Design the strip that ties the top of an ion pump's anode together and takes its 7 kV lead. We need 1,000 a year.

Zero is the anode's centre line, level with the crowns of its top cells. Three stainless cells, 18 mm across and 28 mm long, touch the strip at -31.2, 0 and +31.2 mm. Ceramic posts with 6.7 mm spigots stand on it at -15.6 and +15.6 mm. Springs press each post down with 14 N, rising to 17 N in a 450 °C bake.

The lead is held by an M3 screw at the negative end, beyond the cells. The screw turns into an M3 nut, 2.4 mm high, that is tacked to the strip's underside beforehand. The fitter tightens it with a straight key through the pump's inlet, whose axis is at -128 mm. The inlet's neck, 108 mm in bore, starts 30 mm up; its 100 mm mouth is 106 mm up. The finished anode is lowered through that mouth with its centre line on the inlet's axis.

All of it works in ultra-high vacuum.

The lead's screw decides the shape. It sits about 82 mm from the inlet's axis, but the neck opens only to 54 mm, so a vertical key would strike the body's top. The end of the strip is therefore a tab bent 46° downward. Its screw then points up and inward, and a straight key leaves through the mouth 32 mm past the inlet's axis, well inside the 50 mm radius.

The tab is 10 mm long and 14 mm wide. Its corners reach 49.4 mm from the anode's centre line, so it passes the mouth with 0.6 mm to spare.

The strip is 1.21 mm 304L, laser cut and bent. It spot welds to the stainless cells and grows with them. Its 7 mm holes give the spigots 0.3 mm of play. Each post presses midway between two welds. At the hole the stress is (17 x 31.2 / 4) / (7 x 1.21²/6) = 78 MPa, below the 95 MPa or so at which 304L yields at 450 °C.

The part in build123d (millimetres):

```python
"""Contact rail."""

from math import radians, sin
from build123d import *

STRIP_T, STRIP_R = 1.21, 1.3  # the sheet's thickness and inside bend radius
M3_CLEAR = 3.4
CELL_D = 18
COLUMN_PITCH = CELL_D * sin(radians(60))
RAIL_L = 72
RAIL_W = 14
TAB_X, TAB_L, TAB_HOLE, TAB_ANGLE = 41.5, 10, 6.2, 46  # the tab faces the inlet, so that a T-handle key 200 long reaches its screw
TAB = Pos(-TAB_X, 0, STRIP_T / 2) * Rot(Y=-TAB_ANGLE) * Pos(X=-TAB_HOLE)
SPIGOT_HOLE = 7


def along(place, length):
    """The (x, z) that lies so far along a place's own x axis."""
    point = (place * Pos(X=length)).position
    return point.X, point.Z


CONTACT_LINE = [along(TAB, TAB_HOLE - TAB_L), along(TAB, TAB_HOLE), (RAIL_L / 2, STRIP_T / 2)]


def bent_section(line, t, r):
    """The section of a sheet of thickness t, bent at inside radius r along its middle line."""
    with BuildSketch() as section:
        with BuildLine():
            FilletPolyline(*line, radius=r + t / 2)
        trace(line_width=t)
    return section.sketch


def standoff_places():
    return GridLocations(2 * COLUMN_PITCH, 0, 2, 1)


with BuildPart() as rail:
    extrude(Plane.XZ * bent_section(CONTACT_LINE, STRIP_T, STRIP_R), RAIL_W / 2, both=True)
    with standoff_places():
        Hole(SPIGOT_HOLE / 2)
    with Locations(TAB):
        Hole(M3_CLEAR / 2)

result = rail.part
```
